We need the piece that holds a forearm prosthesis on the stump, without straps; 150 a year, each for another wearer. The scan file gives skin surface and trim line, with ears above the elbow. A 10 kg bag pulls along the arm.

Axes: x from elbow to hand, y to the back of the hand, z to the thumb. Points and outward directions:

- Two electrodes, 27 x 18 x 9.5, corners 3, skin face at 100/27.8/-7 (0.03/1/0) and 104/-26.6/-4 (0.13/-1/-0.1). Each has 2.4 mm rubber legs, 37 long overall, 6.2 above that face. No sweat may pass them.
- Four flat nuts, knurled barrel 6, flange 8 x 1.4, at 109/20.6/35 (0.08/0.48/0.88), 115.3/-31.4/26.5 (0.22/-0.81/0.54), 73.5/-31/-33.6 (0.12/-0.67/-0.73) and 98/23/-39.3 (0.04/0.45/-0.89). Flange faces lie 9.9 below the first two points and 8.6 below the others. The outer shell meets you 3.6 below each point.

No two sockets are alike, so a mould or a cast for each would be wasted. I sinter it in PA12 straight from the scan, which also lets me build the seats in.

The wall is 4 mm, and its rim is rounded where it meets skin. At each nut a 10 mm post rises to the shell. Its 5.95 mm hole grips the 6 mm barrel, whose knurl keeps the nut from turning. Sintering can miss that size by 0.2 mm, so this hole is sintered at 5.6 mm and reamed to 5.95 mm. An 8.3 mm recess sinks the flange, with its edge eased towards the skin.

Each electrode gets a window with 0.3 mm of play all round, inside a frame with 2 mm walls. A rebate leaves 1.55 mm round the electrode for an O-ring of 2 mm cord, which is squeezed 22% and stops the sweat. The rubber legs snap through slots 1.7 mm wide into 2.4 mm seats. These seats are closed underneath, so they open no second way for sweat.

CAD program (build123d, mm):

```python
"""Inner socket. Its rows and brim give the outside: the scanned skin lies SOCKET_WALL within."""

import functools
import math
from bisect import bisect
from build123d import *

SOCKET_WALL = 4
SOCKET_ROWS = [
    (8, -46, 12, -9, 58, 2.6, 2.6, -0.05), (20, -49, 19, -23, 57, 2.6, 2.6, -0.05), (32, -49, 22, -32, 54, 2.6, 2.6, -0.08),
    (46, -46, 26, -36.5, 48, 2.6, 2.7, -0.1), (62, -42, 29.5, -38.5, 41, 2.6, 2.7, -0.1), (80, -37, 32, -38.5, 38, 2.6, 2.8, -0.1),
    (98, -32.5, 33, -38, 35, 2.6, 2.8, -0.08), (116, -30.5, 32, -36, 32.5, 2.5, 2.7, -0.05), (132, -27, 29, -31.5, 29, 2.3, 2.4, 0),
    (144, -21.5, 24.5, -25, 23.5, 2, 2, 0), (152, -14, 18, -16, 16, 2, 2, 0), (156, -7, 11, -9, 9, 2, 2, 0)]
SOCKET_BRIM = [
    (98, -5, 38), (93.5, 10, 35.5), (82.5, 22, 31), (64, 24.5, 28.5), (47, 20.5, 33), (33, 13, 43), (20, 10.5, 52), (14.5, 22, 40), (10, 16, 14), (10, 3, -5),
    (14, -17, -13), (19, -37, -7), (24, -49.5, 10), (27.5, -56.5, 30), (38.5, -51, 44), (48.5, -49, 38), (60.5, -46.5, 28), (77, -41, 25), (91.5, -32, 27.5), (98.5, -19, 34)]
SOCKET_STATIONS = (124, 135, 144, 152, 156)
SOCKET_END = (157.5, 2, 0)


def polar(radius, angle):
    return Vector(radius, 0).rotate(Axis.Z, angle)


def heading(way):
    return math.degrees(math.atan2(way.Y, way.X))


SOCKET_SCREWS = [((109, 20.6, 35), (0.08, 0.48, 0.88)), ((115.3, -31.4, 26.5), (0.22, -0.81, 0.54)), ((73.5, -31, -33.6), (0.12, -0.67, -0.73)),
                 ((98, 23, -39.3), (0.04, 0.45, -0.89))]
HEAD_SEAT, WALLS_MEET, POST_D = -0.2, -3.6, 10
LONG_NUT, SHORT_NUT = 9.6, 8.3  # each as long as its walls are deep, so that its face lies just under the socket's skin side
NUT_FACES = [HEAD_SEAT - 0.1 - length for length in (LONG_NUT, LONG_NUT, SHORT_NUT, SHORT_NUT)]
NUT_D = 8
NUT_FLANGE = 1.4
NUT_BARREL_D = 6
ELECTRODE = (27, 18, 9.5)
ELECTRODE_SITES = [((100, 27.8, -7), (0.03, 1, 0)), ((104, -26.6, -4), (0.13, -1, -0.1))]
ELECTRODE_CORNER, WINDOW_PLAY = 3, 0.3
LEG_D, LEG_SPAN, LEG_HEIGHT, LEG_SEAT_WALL = 2.4, 37, 6.2, 1.8
SEAL_GAP = 1.55
SEAL_FLOOR = 2.6
FRAME_WALL = 2


def mix(*parts):
    """The weighted mean of points, each given as (weight, point)."""
    total = sum(w for w, _ in parts)
    return tuple(sum(w * p[i] for w, p in parts) / total for i in range(3))


def station(rows, x):
    """The row at x, on a smooth curve through the given rows."""
    k = min(max(bisect([r[0] for r in rows], x) - 1, 0), len(rows) - 2)
    before, a, b, after = (rows[min(max(i, 0), len(rows) - 1)] for i in range(k - 1, k + 3))
    step = b[0] - a[0]
    t = (x - a[0]) / step
    return [(1 + 2 * t) * (1 - t) ** 2 * q + t * t * (3 - 2 * t) * r
            + step * t * (1 - t) * ((1 - t) * (r - p) / (b[0] - before[0]) - t * (s - q) / (after[0] - a[0]))
            for p, q, r, s in zip(before, a, b, after)]


def spot(row, turn):
    """The point of a row's outline at an angle from the top toward the back."""
    x, y0, y1, z0, z1, back, palm, lean = row
    s, c = math.sin(turn), math.cos(turn)
    n = back if s > 0 else palm
    reach = (abs(s) ** n + abs(c) ** n) ** (-1 / n)
    rise = (z1 - z0) / 2 * c * reach
    return x, (y0 + y1) / 2 + (y1 - y0) / 2 * s * reach + lean * rise, (z0 + z1) / 2 + rise


def hoop(row, count):
    return [spot(row, math.tau * k / count) for k in range(count)]


def bands(hoops):
    return [(a[k - 1], b[k - 1], b[k], a[k]) for a, b in zip(hoops, hoops[1:]) for k in range(len(a))]


def cap(last, tip):
    return [(tip, last[k], last[k - 1], last[k - 2]) for k in range(0, len(last), 2)]


def trimmed(rows, brim, stations, steps=8):
    """Hoops that start on the trim line, leave it squarely and settle onto the rows."""
    girth, flat, flares = 38, [], []
    for k, point in enumerate(brim):
        _, y0, y1, z0, z1, _, _, lean = row = station(rows, point[0])
        rise, even = point[2] - (z0 + z1) / 2, math.tau * k / len(brim)
        turn = even + math.remainder(math.atan2((point[1] - lean * rise - (y0 + y1) / 2) / (y1 - y0), rise / (z1 - z0)) - even, math.tau)
        flat.append(Vector(point[0], girth * turn))
        flares.append(Vector(point) - Vector(spot(row, turn)))
    once_round = Vector(0, girth * math.tau)
    line, ribs = [flat[-1] - once_round, *flat, flat[0] + once_round], []
    for k, (start, flare) in enumerate(zip(flat, flares)):
        end, along = Vector(stations[0], girth * math.tau * k / len(brim)), (line[k + 2] - line[k]).normalized()
        run = end.X - start.X
        poles = start, start + Vector(along.Y, -along.X) * run / 5, end - Vector(run / 2.5, 0), end
        laid = [(sum((p * math.comb(3, i) * t ** i * (1 - t) ** (3 - i) for i, p in enumerate(poles)), Vector()), t) for t in (i / steps for i in range(steps))]
        ribs.append([tuple(Vector(spot(station(rows, p.X), p.Y / girth)) + flare * (1 - t) ** 5) for p, t in laid])
    return [*zip(*ribs), *(hoop(station(rows, x), len(brim)) for x in stations)]


def corners(meshes):
    """Each mesh as seen from each of its corners, by that corner's outgoing edge."""
    return {(m[k], m[k - 3]): m[k:] + m[:k] for m in meshes for k in range(4)}


def patches(meshes, depth=0.0):
    """The 4 x 4 poles of each mesh's patch, for the surface that lies depth under the knots."""
    knots = list(dict.fromkeys(p for m in meshes for p in m))
    number = {p: k for k, p in enumerate(knots)}
    meshes = [tuple(number[p] for p in m) for m in meshes]
    seen = corners(meshes)
    rim = {a: b for a, b in seen if (b, a) not in seen}
    rim_back = {b: a for a, b in rim.items()}
    around = [[] for _ in knots]
    for m in seen.values():
        around[m[0]].append(m)

    def inner(net, m):
        return mix((4 if m[0] in rim else len(around[m[0]]), net[m[0]]), (2, net[m[1]]), (1, net[m[2]]), (2, net[m[3]]))

    def corner(net, k):
        if k in rim:
            return mix((1, net[rim[k]]), (4, net[k]), (1, net[rim_back[k]]))
        return mix((len(around[k]) ** 2, net[k]), *((w, net[m[i]]) for m in around[k] for w, i in ((4, 1), (1, 2))))

    def side(net, a, b):
        if (a, b) in seen and (b, a) in seen:
            m = seen[b, a]
            return mix((1, inner(net, seen[a, b])), (1, inner(net, m[1:] + m[:1])))
        return mix((2, net[a]), (1, net[b]))

    def through(points):
        net = points
        for _ in range(16):
            net = [mix((1, q), (1.4, p), (-1.4, corner(net, k))) for k, (p, q) in enumerate(zip(points, net))]
        return net

    net = through(knots)
    if depth:
        sunk, outs = [], []
        for k in range(len(knots)):
            at = Vector(corner(net, k))
            out = sum(((Vector(side(net, k, m[1])) - at).cross(Vector(side(net, k, m[3])) - at) for m in around[k]), Vector())
            if k in rim and knots[rim_back[k]][0] == knots[k][0] == knots[rim[k]][0]:
                out = Vector(0, out.Y, out.Z)  # a square-cut end stays in its plane
            outs.append(out.normalized())
            sunk.append(at - outs[k] * depth)
        for a, b in seen:
            if (facing := -outs[a].dot(outs[b])) > 0:  # the floor of a sharp fold sinks too
                sunk[a] += (Vector(side(net, a, b)) + Vector(side(net, b, a)) - Vector(corner(net, a)) - Vector(corner(net, b))).normalized() * depth * facing
        net = through([tuple(p) for p in sunk])
    poles = [[[corner(net, a), side(net, a, d), side(net, d, a), corner(net, d)],
              [side(net, a, b), inner(net, (a, b, c, d)), inner(net, (d, a, b, c)), side(net, d, c)],
              [side(net, b, a), inner(net, (b, c, d, a)), inner(net, (c, d, a, b)), side(net, c, d)],
              [corner(net, b), side(net, b, c), side(net, c, b), corner(net, c)]] for a, b, c, d in meshes]
    edge = [[corner(net, a), side(net, a, b), side(net, b, a), corner(net, b)] for a, b in rim.items()]
    return poles, edge


def skin(meshes, outer, inner, roll=0.0):
    """A wall between two depths under a net. Its open edges are cut square, or rolled by so much."""
    (outside, lips), (inside, heels) = patches(meshes, outer), patches(meshes, inner)
    rims = []
    for lip, heel in zip(lips, heels):
        lip, heel = [Vector(p) for p in lip], [Vector(p) for p in heel]
        out = [(heel[k] - lip[k]).cross(lip[min(k + 1, 3)] - lip[max(k - 1, 0)]).normalized() * roll for k in range(4)]
        rims.append([lip, [p + o for p, o in zip(lip, out)], [p + o for p, o in zip(heel, out)], heel] if roll else [lip, heel])
    return Solid(Shell([Face.make_bezier_surface(p) for p in outside + inside + rims])).fix()


def socket_net():
    hoops = trimmed(SOCKET_ROWS, SOCKET_BRIM, SOCKET_STATIONS)
    return bands(hoops) + cap(hoops[-1], SOCKET_END)


def outline(corners):
    """Diameter and height round a turned section. A third number chamfers that corner."""
    points = []
    for k, (d, z, *edge) in enumerate(corners):
        here = Vector(d / 2, z)
        beside = [Vector(c[0] / 2, c[1]) for c in (corners[k - 1], corners[(k + 1) % len(corners)])]
        points += [here + (p - here).normalized() * edge[0] for p in beside] if edge and edge[0] else [here]
    return [(p.X, p.Y) for p in points]


def section(corners):
    return Face(Wire.make_polygon([(r, 0, z) for r, z in outline(corners)]))


def taut(*rounds):
    """The outline that a string takes round these (centre, radius), counter-clockwise. A negative radius is a hollow."""
    rounds = [(Vector(c), r) for c, r in rounds]
    pairs = list(zip(rounds, rounds[1:] + rounds[:1]))
    ways = [heading(b - a) - math.degrees(math.acos((ra - rb) / (b - a).length)) for (a, ra), (b, rb) in pairs]
    edges = []
    for k, ((a, ra), (b, rb)) in enumerate(pairs):
        if ra:
            sweep = (ways[k] - ways[k - 1]) % (360 if ra > 0 else -360)
            edges.append(Edge.make_three_point_arc(*(a + polar(ra, ways[k] - sweep * t) for t in (1, 0.5, 0))))
        edges.append(Edge.make_line(a + polar(ra, ways[k]), b + polar(rb, ways[k])))
    return Face(Wire(edges))


def disc(d, at=(0, 0)):
    return Face(Wire.make_circle(d / 2, Plane(at)))


def slab(face, z0, z1, mode=Mode.ADD, on=Plane.XY):
    extrude(on.location * Pos(0, 0, z0) * face, z1 - z0, dir=on.z_dir, mode=mode)


def bore(at, d, mouth, floor, lead=0.0, on=Plane.XY):
    """A hole from mouth to floor, with its lead-in."""
    way = math.copysign(lead, floor - mouth)
    rim = [(d + 2 * lead, mouth), (d, mouth + way)] if lead else [(d, mouth)]
    add(on.location * Pos(at) * Solid.revolve(section([(0, mouth), *rim, (d, floor), (0, floor)]), 360, Axis.Z), mode=Mode.SUBTRACT)


def turned(corners):
    with BuildPart() as piece:
        revolve(section(corners), Axis.Z)
    return piece.part


SCREW_PLANES = [Plane(at, z_dir=way) for at, way in SOCKET_SCREWS]
ELECTRODE_PLANES = [Plane(at, x_dir=Vector(1, 0, 0) - Vector(way).normalized() * Vector(way).normalized().X, z_dir=way) for at, way in ELECTRODE_SITES]


def rounded(length, width, radius, x=0.0):
    return taut(*(((x + sx * (length / 2 - radius), sy * (width / 2 - radius)), radius) for sx, sy in ((1, -1), (1, 1), (-1, 1), (-1, -1))))


def round_electrode(by):
    return rounded(ELECTRODE[0] + 2 * by, ELECTRODE[1] + 2 * by, ELECTRODE_CORNER + by)


@functools.cache
def make_inner_socket():
    with BuildPart() as socket:
        add(skin(socket_net(), 0, SOCKET_WALL, roll=3))
        for plane, face in zip(SCREW_PLANES, NUT_FACES):
            seat = face + NUT_FLANGE
            slab(disc(POST_D), seat + 0.4, WALLS_MEET - 0.1, on=plane)
            bore((0, 0), NUT_BARREL_D - 0.05, WALLS_MEET, seat, on=plane)  # as reamed: for sintering, make this hole 5.6
            bore((0, 0), NUT_D + 0.3, seat, face, on=plane)
            add(plane * turned([(0, face - 2), (NUT_D + 7, face - 2), (NUT_D, face + 0.1), (0, face + 0.1)]), mode=Mode.SUBTRACT)  # eases the seat's edge
        for plane in ELECTRODE_PLANES:  # framed windows, each with a rebate for its seal and seats that the electrode's legs snap into
            slab(round_electrode(SEAL_GAP + FRAME_WALL), SEAL_FLOOR + 0.2, LEG_HEIGHT - LEG_D / 2 - 0.1, on=plane)
            slab(rounded(LEG_SPAN + 0.6 + 2 * LEG_SEAT_WALL, LEG_D + 2 * LEG_SEAT_WALL, 2), SEAL_FLOOR + 0.4, LEG_HEIGHT + LEG_SEAT_WALL, on=plane)
            slab(round_electrode(WINDOW_PLAY), -4, SEAL_FLOOR, Mode.SUBTRACT, plane)
            slab(round_electrode(SEAL_GAP), SEAL_FLOOR, 12, Mode.SUBTRACT, plane)
            slab(Face.make_rect(LEG_SPAN + 0.6, LEG_D - 0.7), LEG_HEIGHT, 12, Mode.SUBTRACT, plane)
            bore((0, LEG_HEIGHT), LEG_D, -LEG_SPAN / 2 - 0.3, LEG_SPAN / 2 + 0.3, on=Plane(plane.location * Plane.YZ.location))
    return socket.part


result = make_inner_socket()
```
